This is the fixed half of a hand-folded drone arm joint, used daily in spray; 600 a year. Let x run outward along the arm from the face where the halves meet. A 40 mm carbon tube arrives from inboard and ends at x = -55. The moving half has a tongue 23.8 mm thick over its bushes and turns 140 degrees on an upright 6 mm pin at x = -41, y = -39; a 13 mm cable conduit passes along the axis. The pin has a 16 mm head on top, with a flat 6 mm from the pin's axis, and under it a 12 mm shoulder that reaches down to the upper bush; its 6 mm shank steps down to 5 mm for the thread at 14 mm below the arm's axis, and a 12.5 mm disc spring and an M5 nut draw it down from below. A hand-turned sleeve locks the halves: bored 57 mm from x = -27 to -19, threaded M56 x 2 to -8, and bored 53 mm from -5 outward. An M6 spring catch, parallel to the axis and 31.5 mm from it, reaches the sleeve's mouth from inboard. Full thrust bends the joint upward with 40 N m.

A sleeve tightened by hand may be slack, so the bending mustn't depend on its pull. The nose is therefore a spigot with a land on each side of the thread, 52.9 and 56.9 mm across, with 0.1 mm of play before coating. They bear 21 mm apart: 40 N m / 0.021 m = 1.9 kN.

A 48.5 mm bore leaves the conduit room to bow. The thinnest ring, 52.9 mm outside, then has a section modulus of about 4,200 mm³, so some 10 MPa. The tongue's 24 mm slot lies at mid-height, where upward bending stresses it least, and a flat runs the thread out before the slot's edges. Lugs about 12 mm thick stand on both sides of the tongue. The upper one holds the pin's shoulder over 9.4 mm, below the step for its head; the lower one is 5.1 mm thick above the well for spring and nut, but holds the 6 mm shank over only the top 2.1 mm, where the shank steps down to its thread.

The tube sits 53 mm deep, glued and cross-screwed. I mill and turn the piece from 6061 and hard anodise it, because the thread is worked every day.

The part in build123d (millimetres):

```python
"""Inner hinge. Tube socket, clevis, and the slotted nose that is the sleeve's spigot: a land at each end and M56 x 2 between them.
A flat runs the thread out before it reaches the slot's edges. A step on the upper lug keeps the pin from turning."""

from math import cos, radians, sin
from build123d import *

UP = (0, 0, 1)
DOWN = (0, 0, -1)
ALONG = (1, 0, 0)
BACK = (-1, 0, 0)
ON = (Align.CENTER, Align.CENTER, Align.MIN)
PITCH = {2.5: 0.45, 3: 0.5, 4: 0.7, 5: 0.8, 6: 1, 8: 1.25}
LEAD_IN = 0.5
TUBE_BORE = 37
TUBE_SEAT = 40.1
PIN_X = -41
PIN_Y = -39
PIN_D = 6
INNER_L, INNER_D, INNER_SEAT, BARREL_D, BARREL_L, BARREL_BORE = 108, 45, 53, 53, 58, 48.5
LOCK_THREAD = 56
LOCK_THREAD_X = (-7, -17)
HARD_COAT = 0.025  # half of it grows outward, so it closes a bore by as much
MOUTH_BORE = 57
JOINT_BORE = 53
LAND_PLAY = 0.1
LAND_X, NOSE_STEP_D, NOSE_FLAT = (-20, -28), 57.6, -23.5
LUG_R, LUG_Z, SHOULDER_Y, SHOULDER_R = 10, 24, 27, 6
PIN_SHOULDER, PIN_HEAD, PIN_FLAT, NUT_WELL = 12, (16, 2), 6, (14, 7)
INNER_SCREWS_X = (-97, -68)
COLLAR_D = JOINT_BORE - LAND_PLAY
TONGUE_Z = 11
BUSH_FLANGE = 0.9
FORK = (-TONGUE_Z - BUSH_FLANGE, TONGUE_Z + BUSH_FLANGE + 0.2)
CATCH_R = 31.5
CATCH_ANGLE = 144
CATCH_THREAD = (6, 25)


def polar(r, angle):
    return r * cos(radians(angle)), r * sin(radians(angle))


def plain(points, along, d, depth):
    """Drilled holes that start at the points."""
    return [{"at": p, "along": along, "d": d, "depth": depth} for p in points]


def tapped(points, along, m, length, pitch=None):
    """Tapped holes, drilled three pitches past the thread."""
    fine, pitch = {"pitch": pitch} if pitch else {}, pitch or PITCH[m]
    return [{"at": p, "along": along, "d": round(m - pitch, 2), "depth": round(length + 3 * pitch, 2), "tap": m, "tap_depth": length, **fine} for p in points]


def drill(holes):
    """Cuts the holes out of the part that is being built."""
    for hole in holes:
        with Locations(Plane(hole["at"], z_dir=hole["along"])):
            Cylinder(hole["d"] / 2, hole["depth"], align=ON, mode=Mode.SUBTRACT)
            if "tap" in hole:
                Cylinder(hole["tap"] / 2, hole["tap_depth"], align=ON, mode=Mode.SUBTRACT)


def seat(at, along, d, depth):
    """Cuts a bore with a lead-in at its mouth."""
    with Locations(Plane(at, z_dir=along)):
        Cylinder(d / 2, depth, align=ON, mode=Mode.SUBTRACT)
        Cone(d / 2 + LEAD_IN, d / 2, LEAD_IN, align=ON, mode=Mode.SUBTRACT)


def span(x0, x1, y0, y1, radius=0, mode=Mode.ADD):
    """A rectangle between its limits, in the sketch that is being built."""
    with Locations(((x0 + x1) / 2, (y0 + y1) / 2)):
        if radius:
            RectangleRounded(abs(x1 - x0), abs(y1 - y0), radius, mode=mode)
        else:
            Rectangle(abs(x1 - x0), abs(y1 - y0), mode=mode)


def block(x0, x1, y0, y1, z0, z1, mode=Mode.ADD):
    """A box between its limits, in the part that is being built."""
    with Locations(((x0 + x1) / 2, (y0 + y1) / 2, (z0 + z1) / 2)):
        Box(abs(x1 - x0), abs(y1 - y0), abs(z1 - z0), mode=mode)


def outline(points, mode=Mode.ADD):
    """A polygon through the points, whichever way round they run."""
    area = sum(a[0] * b[1] - b[0] * a[1] for a, b in zip(points, [*points[1:], points[0]]))
    Polygon(*(points if area > 0 else points[::-1]), align=None, mode=mode)


def inside_corners(sketch):
    """The corners of the sketch's outline that point into it."""
    face, probes = sketch.face(), [Vector(*polar(0.2, 10 * k + 3)) for k in range(36)]
    return [v for v in face.outer_wire().vertices() if sum(face.is_inside(Vector(v) + p) for p in probes) > 19]


LUG_FRONT, LAND_R = PIN_X + LUG_R, (MOUTH_BORE - LAND_PLAY) / 2
NOSE_TIP = [(COLLAR_D / 2 - LEAD_IN, 0), (COLLAR_D / 2, -LEAD_IN), (COLLAR_D / 2, LOCK_THREAD_X[0]), (LOCK_THREAD / 2, LOCK_THREAD_X[0] - 1.5)]
NOSE_RELIEF = [(LOCK_THREAD / 2, LOCK_THREAD_X[1]), (COLLAR_D / 2, LOCK_THREAD_X[1]), (COLLAR_D / 2, LAND_X[0])]
NOSE_ROOT = [(LOCK_THREAD / 2, LAND_X[0]), (LAND_R, LAND_X[0] - LEAD_IN), (LAND_R, LAND_X[1]), (NOSE_STEP_D / 2, LAND_X[1])]
INNER_SCREWS = [((x, 0, s * INNER_D / 2), (0, 0, -s)) for x in INNER_SCREWS_X for s in (1, -1)]
INNER_HOLES = [hole for at, along in INNER_SCREWS for hole in tapped([at], along, 3, 6)]
PIN_TOP, PIN_HOLE = LUG_Z - PIN_HEAD[1] - 0.5, round(PIN_D + HARD_COAT, 2)
PIN_BORES = plain([(PIN_X, PIN_Y, LUG_Z)], DOWN, PIN_SHOULDER + 0.1, LUG_Z) + plain([(PIN_X, PIN_Y, -LUG_Z)], UP, *NUT_WELL)
CATCH_AT = (-BARREL_L, *polar(CATCH_R, CATCH_ANGLE))
CATCH_HOLES = tapped([CATCH_AT], ALONG, CATCH_THREAD[0], CATCH_THREAD[1] + 1.5)
nose = NOSE_TIP + NOSE_RELIEF + NOSE_ROOT

with BuildPart() as hinge:
    with BuildSketch(Plane.YZ.offset(-BARREL_L)) as section:
        span(PIN_Y - LUG_R, SHOULDER_Y, -LUG_Z, LUG_Z)
        fillet(section.vertices().group_by(Axis.X)[-1], SHOULDER_R)
        Circle(BARREL_D / 2)
        fillet(inside_corners(section), LUG_R)
    extrude(amount=BARREL_L + LUG_FRONT)
    fillet(hinge.edges().filter_by(Axis.Z).group_by(Axis.Y)[0].sort_by(Axis.X)[-1], LUG_R)
    with BuildSketch(Plane.XY):
        outline([(LUG_FRONT, 0), (0, 0), *[(x, r) for r, x in nose], (LUG_FRONT, NOSE_STEP_D / 2)])
        span(-INNER_L, -BARREL_L, 0, INNER_D / 2)
    revolve(axis=Axis.X)
    seat((-INNER_L, 0, 0), ALONG, TUBE_SEAT, INNER_SEAT)
    seat((0, 0, 0), BACK, BARREL_BORE, LUG_R - PIN_X)
    seat((PIN_X - LUG_R, 0, 0), BACK, TUBE_BORE, INNER_L)
    block(PIN_X - LUG_R, 0, PIN_Y - LUG_R, 0, *FORK, Mode.SUBTRACT)
    block(LUG_FRONT, 0, PIN_Y, NOSE_FLAT, -LUG_Z, LUG_Z, Mode.SUBTRACT)
    block(-BARREL_L, 0, PIN_Y - LUG_R, PIN_Y + PIN_FLAT + 0.1, PIN_TOP, LUG_Z, Mode.SUBTRACT)
    drill(plain([(PIN_X, PIN_Y, 0)], DOWN, PIN_HOLE, LUG_Z) + PIN_BORES + INNER_HOLES + CATCH_HOLES)

result = hinge.part
```
